Three cables hang down the outside of a round steel column and need a guard against trolleys and feet. They are a 22 mm power cable, a 10 mm signal cable and a 6 mm² earth wire.

Take the column's axis and its top face as datum. The column is 670 mm across. The power cable's centre runs 400 to 425 mm out from the axis and up to 95 mm to one side of the middle; the other two run 430 to 450 mm out and up to 90 mm to the other side. They enter from above and leave below, so both ends stay open. Cover them at least from 60 to 600 mm below the top.

The column has four M6 threads for the guard, at 27° to each side of the middle, 215 and 560 mm down. Nothing may stand further than 520 mm from the axis. The guard comes off for cable work. Indoor use; 600 a year.

A guard that lifts off and goes round three sides is a folded sheet. I use 2 mm S235, laser-cut, bent six times and powder-coated.

The two edge flanges are set at 27°, square to the column's radius, so they lie flat under their screws. From there the sides run straight out, 134 mm from the middle, which clears the outermost cable. Two slanted faces then close in to a front 164 mm wide. They take off the corners that a trolley would catch, and stiffen the front.

The inside of the front lies 482 mm from the axis, beyond the cables at 450, and the outer corners stay inside 495 mm. The length is 580 mm, from 45 to 625 mm below the top.

It is bent from the edges inward, so that the wide front is formed last. The cut ends are coated but not rounded, so the cables should be tied clear of them.

The part in CadQuery (millimetres):

```python
"""Cable duct."""

import math
import cadquery as cq

CLEAR = {3: 3.4, 4: 4.5, 5: 5.5, 6: 6.6, 8: 9, 10: 11, 12: 13.5, 16: 17.5}


def polar(r, angle, about=(0, 0)):
    return about[0] + r * math.cos(math.radians(angle)), about[1] + r * math.sin(math.radians(angle))


def folded(path, t, low, high):
    """Sheet of thickness t that lies left of a path of corners, bent to an inner radius of t."""
    flat = [cq.Vector(*p) for p in path]
    sides = [(b - a).normalized() for a, b in zip(flat, flat[1:])]
    near, far, bends = [], [], []
    for p, come, go in zip(flat, sides[:1] + sides, sides + sides[-1:]):
        across = cq.Vector(-(come + go).y, (come + go).x)
        other = p + across * (t / (1 + come.dot(go)))
        near.append((p.x, p.y))
        far.append((other.x, other.y))
        turn = come.cross(go).z
        if abs(turn) > 1e-9:
            radii = (2 * t, t) if turn > 0 else (t, 2 * t)
            bends += [(near[-1], radii[0]), (far[-1], radii[1])]

    body = cq.Workplane("XY", origin=(0, 0, low)).polyline(near + far[::-1]).close().extrude(high - low)
    for (x, y), radius in bends:
        body = body.edges(cq.selectors.NearestToPointSelector((x, y, (low + high) / 2))).fillet(radius)
    return body


def flipped(points):
    """Sketch points as the opposite plane reads them."""
    return [(u, -v) for u, v in points]


TUBE_D = 670
DUCT_T, DUCT_Z, DUCT_ANGLE = 2, (-625, -45), 27
DUCT_SIDE = [
    polar(14, -90 - DUCT_ANGLE, polar(TUBE_D / 2, -DUCT_ANGLE)),
    polar(20, 90 - DUCT_ANGLE, polar(TUBE_D / 2, -DUCT_ANGLE)),
    (402, -134),
    (482, -82),
]
DUCT_PATH = DUCT_SIDE + flipped(DUCT_SIDE)[::-1]
DUCT_SCREWS = [(0, -215), (0, -560)]


def on_tube(angle):
    return cq.Plane((*polar(TUBE_D / 2, angle), 0), (*polar(1, angle + 90), 0), (*polar(1, angle), 0))


duct = folded(DUCT_PATH[::-1], DUCT_T, *DUCT_Z)
for side in (-1, 1):
    holes = (
        cq.Workplane(on_tube(side * DUCT_ANGLE))
        .pushPoints(DUCT_SCREWS)
        .circle(CLEAR[6] / 2)
        .extrude(2 * DUCT_T, both=True)
    )
    duct = duct.cut(holes)

result = duct
```
